- Closes the rear of an 86 mm round motor and carries the rear bearing. Heights are from its outer face.
- Steel case: 83.00 mm bore, its end at 14.5 mm. The stator core ends at 19 mm.
- Bearing 12 × 32 × 10, from 6 to 16 mm. It slides in and is stopped toward the rear; its 18.4 mm inner ring turns.
- A 9 mm hub turns in the centre.
- Four M4 screws on a 77 mm circle, on the diagonals, with tips at 0.8 mm.
- Four M2.5 posts with 6 mm studs, on 23 × 30 mm.
- Four 2 mm leads leave sideways at 9 mm height, 22.5° from the 23 mm direction, in a rubber grommet 8.5 mm wide and 10.3 mm high when free; the case's end presses on it. Inside, leads and coils reach down to 5.1 mm, in a ring from 47 to 75 mm diameter that leaves 9 mm free round the M4 screws. The core's plastic end cap leaves 7.6 mm there down to 12 mm; its flange, down to 17.2 mm, is 76.4 mm in diameter and scalloped to 7.2 mm.
- Bearing load: 144 N radial, 163 N rearward.
- The rotor's air gap is 0.1 mm, so bearing and case must be true within 0.02 mm.
- 5,000 a year.

The room inside is a deep ring with a hub, bosses and ribs, so at 5,000 a year it is die cast in A380 with 3° draft. Machined faces carry 0.4 mm of stock.

The 83.03 mm spigot and the 32.01 mm bearing seat are turned in one chucking, which is how 0.02 mm is held. The spigot is a light press in the case and ends at 18.3 mm, 0.7 mm short of the core.

The bearing's shoulder opens at about 25 mm: it supports the outer ring and clears the inner one. The floor is 3.5 mm thick, and its 1.5 mm ribs just pass under the leads.

The M4 threads engage over 9.2 mm, 2.3 diameters, which suits cast aluminium. The M2.5 holes are tapped 7 mm deep for the 6 mm studs. Two more M2.5 holes stand 40 mm apart. A notch 8 mm wide and 9.5 mm deep, open toward the case, lets the finished leads be laid in sideways with their grommet, which notch and case then squeeze.

CAD program (CadQuery, mm):

```python
"""Rear bell."""

import math
import cadquery as cq

BODY_D = 86
BODY_L = 91
REAR_RING_L = 14.5  # case to the rear face
EDGE = 0.3
LEAD_IN = 0.5
TOOL_NOSE = 0.4
REGISTER_D = 83  # the case's bore at its end, H6, ground true to the stator's bore
SPIGOT_D = REGISTER_D + 0.03
SPIGOT_ROOM = 0.7  # from the spigot's end to the stator core: more than the core's length strays
TIE_CIRCLE = 77
TIE_COUNT, TIE_ANGLE = 4, 45
TIE_M = 4
TIE_HOLE = 4.3
TIE_THREAD_L = 10  # in the rear bell
TIE_BOSS_D = 6.7  # at its tip
STOCK = 0.4  # on machined faces
DRAFT = 3
BELL_BORE = 77.6  # at the mouth
HUB_D = 39
CAST_FILLET = 1.5
RIB_W, RIB_FILLET = 2.5, 0.8
REAR_RIB_H = 1.5
REAR_FLOOR = 3.5
RELIEF_D = 25
REAR_RELIEF = 2
CORE_PIN_D = 2.6  # at its tip
REAR_OPENING = 15
SPARE_PITCH = 40  # two spare tapped holes
SMALL_M, SMALL_PITCH = 2.5, 0.45
SMALL_TAP_DEPTH, SMALL_DRILL_DEPTH = 7, 8.5
SMALL_BOSS_D, SMALL_BOSS_H = 6, 11.5
CORE_START, CORE_L = 16, 56  # the stator core, from the motor's front face
CORE_END = CORE_START + CORE_L
REAR_BELL_H = BODY_L - CORE_END - SPIGOT_ROOM
EXIT_ANGLE = -22.5
NOTCH_W, NOTCH_DEPTH = 8, 9.5
BEARING_OD = 32
BEARING_W = 10
SEAT_D = BEARING_OD + 0.01
SHOULDER_L = 3
REAR_BEARING = CORE_END + SHOULDER_L
REAR_SEAT = BODY_L - REAR_BEARING - BEARING_W  # from the rear face
REAR_HUB_H = BODY_L - REAR_BEARING + LEAD_IN
CARD_PITCH = (23, 30)
SMALL_HOLES = [(sx * CARD_PITCH[0] / 2, sy * CARD_PITCH[1] / 2) for sx in (-1, 1) for sy in (-1, 1)]
SPARE_HOLES = [(-SPARE_PITCH / 2, 0), (SPARE_PITCH / 2, 0)]


def lean(height, angle=DRAFT):
    """How far a drafted wall moves over its height."""
    return height * math.tan(math.radians(angle))


def polar(radius, angle):
    return radius * math.cos(math.radians(angle)), radius * math.sin(math.radians(angle))


def outline(corners):
    """A closed outline through (u, v) or (u, v, corner radius)."""
    points = [corner[:2] for corner in corners]
    sketch = cq.Sketch().polygon(points + points[:1])
    for u, v, radius in (corner for corner in corners if len(corner) == 3):
        sketch = sketch.reset().vertices(cq.selectors.NearestToPointSelector((u, v, 0))).fillet(radius)
    return sketch.reset()


def half_section(*corners):
    """The (radius, z) outline of a turned shape."""
    return cq.Workplane("XZ").placeSketch(outline(corners))


def tie_places():
    return [polar(TIE_CIRCLE / 2, TIE_ANGLE + k * 360 / TIE_COUNT) for k in range(TIE_COUNT)]


def cones(places, z, bottom_r, top_r, height):
    """Upright cones standing at height z."""
    cone = cq.Solid.makeCone(bottom_r, top_r, height)
    return cq.Workplane("XY", origin=(0, 0, z)).pushPoints(places).eachpoint(lambda loc: cone.moved(loc), True)


def bell_room(floor, rib_h, hub_top, rim):
    """The room for the coil ends, between bearing hub and wall, with the ribs and tie screw bosses left standing."""
    room = half_section(
        (0, rim), (0, hub_top), (HUB_D / 2, hub_top), (HUB_D / 2 + lean(hub_top - floor), floor, CAST_FILLET),
        (BELL_BORE / 2 - lean(rim - floor), floor, CAST_FILLET), (BELL_BORE / 2, rim)).revolve()
    room = room.cut(cones(tie_places(), floor, TIE_BOSS_D / 2 + lean(rim - floor), TIE_BOSS_D / 2, rim - floor))
    flank = [(RIB_W, floor - EDGE), (RIB_W / 2, floor + 0.1, RIB_FILLET), (RIB_W / 2 - lean(rib_h), floor + rib_h, RIB_FILLET)]
    section = outline(flank + [(-y, *rest) for y, *rest in reversed(flank)])
    rib = cq.Workplane("YZ").workplane(offset=-TIE_CIRCLE / 2).placeSketch(section).extrude(TIE_CIRCLE)
    for k in range(TIE_COUNT // 2):
        room = room.cut(rib.rotate((0, 0, 0), (0, 0, 1), TIE_ANGLE + k * 360 / TIE_COUNT))
    return room


def seat_core(seat, relief_depth, hub_top, opening, face):
    """The cored bearing seat with its relief, and the shaft's opening."""
    wall, relief = SEAT_D / 2 - STOCK, seat - relief_depth
    return half_section(
        (0, hub_top), (wall, hub_top), (wall - lean(hub_top - seat, 2), seat + STOCK, 0.8), (RELIEF_D / 2, seat + STOCK),
        (RELIEF_D / 2 - 1, relief, 0.8), (opening / 2 + lean(relief - face), relief), (opening / 2, face), (0, face)).revolve()


def seat_cut(seat, hub_top):
    """What the boring bar takes from a bearing seat."""
    return half_section(
        (0, seat), (SEAT_D / 2, seat, 0.2), (SEAT_D / 2, hub_top - LEAD_IN), (SEAT_D / 2 + LEAD_IN, hub_top), (0, hub_top)).revolve()


def spigot_corners(ring, end):
    """The turned outside of a bell, from its ring over the shoulder to the end of its spigot."""
    return [(BODY_D / 2, ring - EDGE), (BODY_D / 2 - EDGE, ring), (SPIGOT_D / 2, ring, TOOL_NOSE),
            (SPIGOT_D / 2, end - LEAD_IN), (SPIGOT_D / 2 - LEAD_IN, end), (HUB_D / 2, end), (HUB_D / 2, end + 1)]


def rear_bell_envelope():
    """The outside of the rear casting; the rear face is z = 0 and the spigot points up."""
    parting, rim = REAR_RING_L + STOCK, REAR_BELL_H + STOCK
    outside, spigot = BODY_D / 2 + STOCK, SPIGOT_D / 2 + STOCK
    return half_section(
        (0, -STOCK), (outside, -STOCK), (outside + lean(parting + STOCK, 1.5), parting),
        (spigot + lean(rim - parting), parting, 0.8), (spigot, rim), (0, rim)).revolve()


def rear_core_pins():
    """The pins that core the tie screw threads from the rear face."""
    length = TIE_THREAD_L + STOCK
    return cones(tie_places(), -STOCK, CORE_PIN_D / 2 + lean(length, 1.5), CORE_PIN_D / 2, length)


def rear_bell_casting():
    rim, notch = REAR_BELL_H + STOCK, REAR_RING_L - NOTCH_DEPTH
    boss_h = SMALL_BOSS_H - REAR_FLOOR
    mouth = NOTCH_W / 2 + lean(rim - REAR_RING_L)
    root = NOTCH_W / 2 - lean(NOTCH_DEPTH)
    cable_exit = (
        cq.Workplane("YZ").workplane(offset=BELL_BORE / 2 - 3)
        .placeSketch(outline([(-mouth, rim), (-root, notch, 2), (root, notch, 2), (mouth, rim)]))
        .extrude(BODY_D - BELL_BORE + 3)
        .rotate((0, 0, 0), (0, 0, 1), -EXIT_ANGLE)
    )
    return (
        rear_bell_envelope()
        .cut(bell_room(REAR_FLOOR, REAR_RIB_H, REAR_HUB_H, rim))
        .union(cones(SMALL_HOLES + SPARE_HOLES, REAR_FLOOR, SMALL_BOSS_D / 2 + lean(boss_h), SMALL_BOSS_D / 2, boss_h))
        .cut(seat_core(REAR_SEAT, REAR_RELIEF, REAR_HUB_H, REAR_OPENING - 2 * STOCK, -STOCK))
        .cut(cones(tie_places(), TIE_THREAD_L, CORE_PIN_D / 2, CORE_PIN_D / 2 + lean(rim - TIE_THREAD_L), rim - TIE_THREAD_L))
        .cut(rear_core_pins())
        .cut(cable_exit)
    )


end = REAR_BELL_H
turning = half_section(
    (0, -1), (0, REAR_SEAT), (REAR_OPENING / 2, REAR_SEAT), (REAR_OPENING / 2, EDGE), (REAR_OPENING / 2 + EDGE, 0),
    (BODY_D / 2 - EDGE, 0), (BODY_D / 2, EDGE), *spigot_corners(REAR_RING_L, end), (BODY_D, end + 1), (BODY_D, -1)).revolve()
ties = cq.Workplane("XY").pushPoints(tie_places())
tie_clearance = cq.Workplane("XY", origin=(0, 0, TIE_THREAD_L)).pushPoints(tie_places())
small = cq.Workplane("XY").pushPoints(SMALL_HOLES + SPARE_HOLES)

bell = (
    rear_bell_casting()
    .cut(turning)
    .cut(seat_cut(REAR_SEAT, REAR_HUB_H))
    .cut(ties.circle(TIE_M / 2).extrude(end))
    .cut(tie_clearance.circle(TIE_HOLE / 2).extrude(end))
    .cut(small.circle(SMALL_M / 2).extrude(SMALL_TAP_DEPTH))
    .cut(small.circle((SMALL_M - SMALL_PITCH) / 2).extrude(SMALL_DRILL_DEPTH))
    .cut(cones(SMALL_HOLES + SPARE_HOLES, 0, SMALL_M / 2 + EDGE, 0, SMALL_M / 2 + EDGE))
)

result = bell
```
